- Lets a service tool release a door interlock from the side of the handle's black door plate.
- Datum: handle axis, x to the right. The tab's own axis is fixed at y −7.5, 5.1 mm in front of the door plate's rear.
- Outer rim at x −48, with a 5 mm wide notch for the tool.
- Inner wall from x −41 to −39.2, with a 4.8 mm hole. A 3 mm foam washer with a 3.4 mm bore is stuck to its inner face.
- Interlock plate: a sprung upright face at x −34.2, to be pushed 5 mm right. It also pushes the tab back.
- It must not fall out, be pressed by accident or feed a fire.
- Force: up to 20 N. Yearly need: 20,000.

Captive and recessed is what this asks for, so the tab is a plain headed pin. I mould it in flame-retardant PC-ABS, coloured red to show against the black rim.

The stem is 4.4 mm in diameter at the head and tapers 0.5° for release from the mould. It runs freely in the 4.8 mm hole, while the foam's smaller bore hugs it. The 6.6 mm head cannot pass the hole. It is 2 mm thick and fills the space between foam and interlock plate, so the sprung plate keeps it seated on the seal.

The stem is 11.1 mm long and ends at x −47.3, just inside the rim, so a flat hand cannot press it. Pushed 5 mm, its end is at −42.3, still outside the wall, so the hole goes on guiding it. The outer end is rounded by 0.8 mm.

CAD program (FreeCAD, mm):

```python
"""Release tab. z = 0 is the face that lies on the seal."""

import FreeCAD as App
import Part
from FreeCAD import Vector
from math import radians, tan

DRAFT = 1
RIB_DRAFT = 0.5
TAB_D = 4.4
TAB_END = -47.3
BULKHEAD_X = -39.2
TAB_HEAD = (6.6, 2)
TAB_SEAL = (TAB_D, 8, 3)  # a foam washer, stuck to the inner wall at BULKHEAD_X, whose 3.4 bore hugs the tab
TAB_X = BULKHEAD_X + TAB_SEAL[2]


def lean(depth, angle):
    return depth * tan(radians(angle))


length = TAB_X - TAB_END
tab = Part.makeCone(TAB_D / 2, TAB_D / 2 - lean(length, RIB_DRAFT), length)
tab = tab.makeFillet(0.8, [e for e in tab.Edges if e.CenterOfMass.z > length - 0.01])
head = Part.makeCone(
    TAB_HEAD[0] / 2 - lean(TAB_HEAD[1], DRAFT), TAB_HEAD[0] / 2, TAB_HEAD[1], Vector(0, 0, -TAB_HEAD[1])
)

result = tab.fuse(head).removeSplitter()
Part.show(result)
```
